We need the lower half of a plug-in drone battery's case. Datum: z 0 at the joint with the lid, x 0 at the middle, y 0 at the front face.

- Lid: 30.8 wide, flaring to 35.2 behind y 65 and ending at y 71.2. Holes 1.3 across, 2.4 deep, at (±13.3, 2.1) and (±15.95, 66.9).
- Bay: cheeks at x ±15.7, ledges at z −9.6, mouth at y 65.
- Two cells, stacked: 28 wide, y 11 to 69, underside with tape z −8.6.
- Circuit board: 27.4 x 16, upright, y 5.8 to 7.0, centred on z 0. Its connector, 10.2 x 5.2 at z −3.6, sticks out forward and takes the plugging force.
- A charging lamp at x −9.6 must show, and air must get in. The plus and minus tabs lie behind the front wall at x 9.2.

The user pinches a latch on the lid against the tray's tail with 5 N, and pulls. Dry outdoor use; 100,000 a year.

The tray is ABS, moulded with 1.0 mm walls, 1.6 mm at the tail, and opening at the joint. At 30.8 mm wide it runs in the bay with 0.3 mm of play a side, and its floor rides on the ledges at z −9.6. Inside, the 28 mm cells have at least 0.3 mm a side.

Solid, the flares at the tail and the bosses under the front pins would be 3.2 and 3.4 mm thick. That is over three times the wall, so they would sink and hold voids. Both are cored out from below, to 0.9 to 1.5 mm of wall and 1 mm under each pin; only the corners where the flares run into the tail stay thicker, at up to 1.9 mm. The flares are open in front too, just behind the bay's mouth. Closed there, each would need a free-standing steel core about 1 mm thick and 8 mm tall, which could bend; open, the core is held along its whole height.

The board stands between ribs with 0.1 mm of slack on each face. Two more ribs, one on each face, hold it right under the connector, where the plugging force arrives.

The front wall is notched for the connector. A slot on the right, 1.5 mm wide at its foot and 2.2 mm at the joint, lets air in and the lamp show. On the left the wall stays closed, so nothing pushed straight in can poke the plus and minus tabs. A thin wire slanted in over the connector still could, so their ends need insulating tape.

Four 1.2 mm pins enter the lid's holes and align the halves for welding. A flat joint would give an ultrasonic weld nothing to melt, so a ridge 0.3 mm high and 0.6 mm wide runs round the tray's rim, 0.5 mm from its inner edge, and stops at the openings in front. Its crest is 0.06 mm wide. Spread over 1.0 mm of rim, it melts to a film of (0.6 + 0.06)/2 × 0.3 = 0.10 mm.

For the pinch, a lip 16 mm wide and 1.5 mm thick hangs 3.2 mm below the tail. The pinch presses up along it, and the pull bends it. Even a pull of 20 N gives only 20 × 3.2/6 = 10.7 MPa, which is little for ABS. Two low ribs ahead of it give grip only once the pack has started out: until then they lie in a gap of 3.8 mm between the bay's mouth and the lip, too narrow for a fingertip. The first pull hangs on the lip's edge, which is still to be tried by hand.

The part in FreeCAD (millimetres):

```python
"""Battery tray. Here the joint with the lid lies at z 18.2 and the front face at y -23, not at 0; x is as in the brief, with +x to the left."""

import math
import FreeCAD as App
import Part
from FreeCAD import Vector

SIDES = (1, -1)  # left, right
COVE, RIB_COVE = 0.55, 0.3  # radius in the corners between walls, half a wall; at the roots of ribs and bosses
DRAFT, SLIGHT, SHUT_OFF = 1.0, 0.6, 3  # of walls; of ribs, bosses and bores; where the mould's halves meet
HULL_HALF = 18.0
HULL_BACK = 42.0
PACK_HALF, PACK_Y, PACK_Z, PACK_WALL = 15.4, (-23.0, 47.6), (8.6, 27.8), 1.0
PACK_MID = sum(PACK_Z) / 2
PACK_BOARD_Y = -17.2
PACK_BOARD_T = 1.2
POWER_W = 10.2
POWER_H = 5.2
POWER_DOWN = 3.6
POWER_Z = PACK_MID - POWER_DOWN
PACK_VENT = (-9.6, 1.4, 7)  # slot in the front wall: x, width, reach from the seam
LIP, LIP_RIBS = (16, 1.5, 3.2), (43.2, 44.7)  # finger lip under the tail, opposite the latch, and the ribs before it


def slope(degrees):
    return math.tan(math.radians(degrees))


def both(half):
    """A symmetric outline from its corners at x >= 0."""
    return [*half, *[(-c[0], *c[1:]) for c in reversed(half) if c[0]]]


def oblong(x0, x1, y0, y1, r=0):
    return [(x0, y0, r), (x1, y0, r), (x1, y1, r), (x0, y1, r)]


def outline(corners, at=0.0, grow=0.0):
    """The wire through counterclockwise corners (x, y, radius), moved outward by grow, at a height."""
    points = [Vector(c[0], c[1], at) for c in corners]
    bends = []
    for k, here in enumerate(points):
        come = (here - points[k - 1]).normalize()
        go = (points[(k + 1) % len(points)] - here).normalize()
        here = here + (come + go).cross(Vector(0, 0, 1)) * (grow / (1 + come.dot(go)))
        r = corners[k][2] if len(corners[k]) > 2 else 0
        if r:
            r, half = max(r + grow, 0.2), math.acos(come.dot(go)) / 2
            reach = r * math.tan(half)
            middle = here + (go - come).normalize() * (r / math.cos(half) - r)
            bends.append([here - come * reach, middle, here + go * reach])
        else:
            bends.append([here])
    edges = []
    for bend, after in zip(bends, bends[1:] + bends[:1]):
        if len(bend) == 3:
            edges.append(Part.Arc(*bend).toShape())
        edges.append(Part.LineSegment(bend[-1], after[0]).toShape())
    return Part.Wire(edges)


def stack(corners, levels):
    """An outline through levels (height, grow): chamfers and double draft."""
    return Part.makeLoft([outline(corners, at, grow) for at, grow in levels], True, True)


def prism(corners, start, end, draft=DRAFT, grow=0.0):
    """An outline drawn from start to end, narrowing by the draft."""
    return stack(corners, [(start, grow), (end, grow - abs(end - start) * slope(draft))])


def peg(at, d, start, end, draft=SLIGHT):
    """A boss or core pin, d across at start, narrowing toward end."""
    foot, way = Vector(at[0], at[1], start), Vector(0, 0, math.copysign(1, end - start))
    long = abs(end - start)
    if draft:
        return Part.makeCone(d / 2, d / 2 - long * slope(draft), long, foot, way)
    return Part.makeCylinder(d / 2, long, foot, way)


def block(x0, x1, y0, y1, z0, z1):
    return Part.makeBox(x1 - x0, y1 - y0, z1 - z0, Vector(x0, y0, z0))


def pair(solid):
    return [solid, solid.mirror(Vector(0, 0, 0), Vector(1, 0, 0))]


def spots(at):
    return [(s * at[0], at[1]) for s in SIDES]


PACK_PLAN = oblong(-PACK_HALF, PACK_HALF, *PACK_Y, 1.5)
PACK_GRIP = both([(HULL_HALF - 0.4, HULL_BACK + 0.15, 0.8), (HULL_HALF - 0.4, HULL_BACK + 2.6, 1), (PACK_HALF - 0.2, PACK_Y[1] + 0.6, 1.4)])
FLARE_CORE = both([(PACK_HALF + 1.05, HULL_BACK - 1), (PACK_HALF + 1.05, HULL_BACK + 2.2), (PACK_HALF - 0.4, HULL_BACK + 4.4)])  # hollow of the tray's flares, open in front and below
PACK_PINS = [*spots((PACK_HALF - 2.1, PACK_Y[0] + 2.1)), *spots((PACK_HALF + 0.55, HULL_BACK + 1.9))]
PACK_RIBS = (PACK_BOARD_Y - 1.1, PACK_BOARD_Y + PACK_BOARD_T + 0.1)


def socket_notch():
    """In the tray for the battery connector, with a slot on the right for air and for the charging lamp;
    on the left the wall is closed before the cells' plus and minus tabs."""
    notch = lambda x, wide, high: prism(oblong(x - wide / 2, x + wide / 2, PACK_Y[0] - 1, PACK_Y[0] + 1.5), PACK_MID - high, PACK_MID + 1, -SHUT_OFF, 0.05)
    return [notch(0, POWER_W + 1.2, POWER_DOWN + POWER_H / 2 + 0.6), notch(*PACK_VENT)]


def pack_half(end):
    """Tray: from the seam to its outer face."""
    floor = end + PACK_WALL
    half = stack(PACK_PLAN, [(PACK_MID, 0), (end + 0.5, -0.1), (end, -0.6)])
    grip = prism(PACK_GRIP, PACK_MID, end + 0.5)
    half = half.fuse(grip.cut(prism(FLARE_CORE, end, PACK_MID - PACK_WALL, SLIGHT))).removeSplitter()
    half = half.cut(prism(oblong(-PACK_HALF, PACK_HALF, *PACK_Y, PACK_WALL + 0.8), PACK_MID + 0.1, floor, SLIGHT, -PACK_WALL)).removeSplitter()
    bosses = [peg(p, 3.4, PACK_MID, end + 0.7, -SLIGHT) for p in PACK_PINS[:2]]
    bosses[0].rotate(Vector(*PACK_PINS[0], 0), Vector(0, 0, 1), 180)  # the seams of both cones lie in the side walls
    half = half.fuse(bosses).removeSplitter()

    corners = []
    for e in half.Edges:
        c = e.CenterOfMass
        around_floor = abs(c.z - floor) < 0.01
        boss_to_wall = (abs(c.x) < PACK_HALF - 0.5 and PACK_Y[0] + 0.5 < c.y < PACK_Y[0] + 4
                        and floor + 1 < c.z < PACK_MID - 1)
        if around_floor or boss_to_wall:
            corners.append(e)
    half = half.makeFillet(COVE, corners)

    ribs = []
    for y in PACK_RIBS:  # the board stands between ribs
        ribs += pair(block(PACK_HALF - 2.8, PACK_HALF - 0.5, y, y + 1, end + 0.7, PACK_MID - 5.8))
    half = half.fuse(ribs).removeSplitter()
    # the ridge on the tray's rim, which the weld melts
    ridge = stack(PACK_PLAN, [(PACK_MID - 0.1, -0.1), (PACK_MID + 0.3, -0.47)]).cut(
        stack(PACK_PLAN, [(PACK_MID - 0.1, -0.9), (PACK_MID + 0.3, -0.53)]))
    half = half.fuse(ridge).removeSplitter()
    return half.cut(socket_notch()).removeSplitter()


tray = pack_half(PACK_Z[0])
tray = tray.fuse([peg(p, 1.2, PACK_MID - 0.5, PACK_MID + 1.6, 0) for p in PACK_PINS]).removeSplitter()
tray = tray.fuse([block(-4, 4, y, y + 1, PACK_Z[0] + 0.5, POWER_Z - POWER_H / 2 - 0.15) for y in PACK_RIBS]).removeSplitter()  # they back the board at its connector
roots = [e for e in tray.Edges
         if abs(e.CenterOfMass.z - PACK_Z[0] - PACK_WALL) < 0.01
         and abs(e.CenterOfMass.x) < 4.1
         and PACK_BOARD_Y - 1.2 < e.CenterOfMass.y < PACK_BOARD_Y + PACK_BOARD_T + 1.2]
tray = tray.makeFillet(RIB_COVE, roots)
tray = tray.fuse(prism(oblong(-LIP[0] / 2, LIP[0] / 2, PACK_Y[1] - LIP[1] - 0.3, PACK_Y[1] - 0.3, 0.5), PACK_Z[0] + 0.6, PACK_Z[0] - LIP[2], 2)).removeSplitter()
tray = tray.fuse([prism(oblong(-LIP[0] / 2, LIP[0] / 2, y - 0.5, y + 0.5), PACK_Z[0] + 0.3, PACK_Z[0] - 0.4, 8) for y in LIP_RIBS]).removeSplitter()
tray = tray.cut([peg(p, 1.8, PACK_Z[0] - 0.1, PACK_MID - PACK_WALL) for p in PACK_PINS[:2]]).removeSplitter()  # the front pins' bosses are hollow from below

result = tray
Part.show(result)
```
